Water leaks back from a pump's wheel to its inlet past the wheel's front collar. I want a replaceable ring in the iron casing that keeps this leak small. Measure from the shoulder at the inlet end of the casing's bore. The bore is 124 mm across and 24 mm long. The collar, iron, 111.54 mm across, reaches in from the wheel's side to 5.7 mm from the shoulder. Over the last 8 mm on the wheel's side the casing can be opened out to 160 mm.

The wheel turns at 3,500 rpm. Against a shut valve its collar can move 0.19 mm sideways, and rarely a little more, so a light touch must not seize it. The pressure is then 7.8 bar higher on the wheel's side. The water carries grit. The ring must not turn or creep out, even when its grip has slackened. 500 a year.

If the collar does touch, iron on iron would seize, so the ring is phosphor bronze, turned from tube with both diameters cut in one chucking.

The collar moves up to 0.19 mm, and the gap must be only just larger. The ring is 124.05 mm outside, 0.05 mm tight in the casing, and pressing it in closes the bore by about 0.04 mm. Bored to 112 mm, it ends at 111.96 mm and leaves 0.21 mm all round. With every run-out adverse it may still brush; a wider gap would leak all the time.

A press fit alone can slacken, so the ring has a flange, 154 mm across and 5 mm thick, with two countersunk M5 screws. The flange is on the wheel's side, where the pressure pushes it onto its seat. The ring is 23.5 mm long, 0.5 mm short of the shoulder, so that the flange seats first. Chamfers of 0.8 mm lead it in.

CAD program (CadQuery, mm):

```python
"""Wear ring. Z = 0 is the flange's face on the wheel's side, 24 mm from the casing's shoulder; Z points to the inlet."""

import cadquery as cq

M5 = dict(d=5, pitch=0.8, drill=4.2, clear=5.5, sink=11.2, socket=3)
RING_D = 124
RING_BORE = 112
RING_L = 24
RING_TIGHT = 0.05
RING_FLANGE_D = 154
RING_FLANGE_T = 5
RING_CIRCLE = 138
RING_ROOM = 0.5
WEAR_RING = (RING_BORE, RING_D + RING_TIGHT, RING_L - RING_ROOM, 0.8)  # bore, outside, length, chamfer


def ring(bore, diameter, length, edge):
    return (
        cq.Workplane("XY")
        .circle(diameter / 2)
        .circle(bore / 2)
        .extrude(length)
        .edges("%CIRCLE")
        .chamfer(edge)
    )


wear_ring = (
    ring(*WEAR_RING)
    .union(ring(RING_D - RING_FLANGE_T, RING_FLANGE_D, RING_FLANGE_T, WEAR_RING[3]))
    .faces("<Z")
    .workplane(origin=(0, 0, 0))
    .pushPoints([(RING_CIRCLE / 2, 0), (-RING_CIRCLE / 2, 0)])
    .cskHole(M5["clear"], M5["sink"], 90)
)

result = wear_ring
```
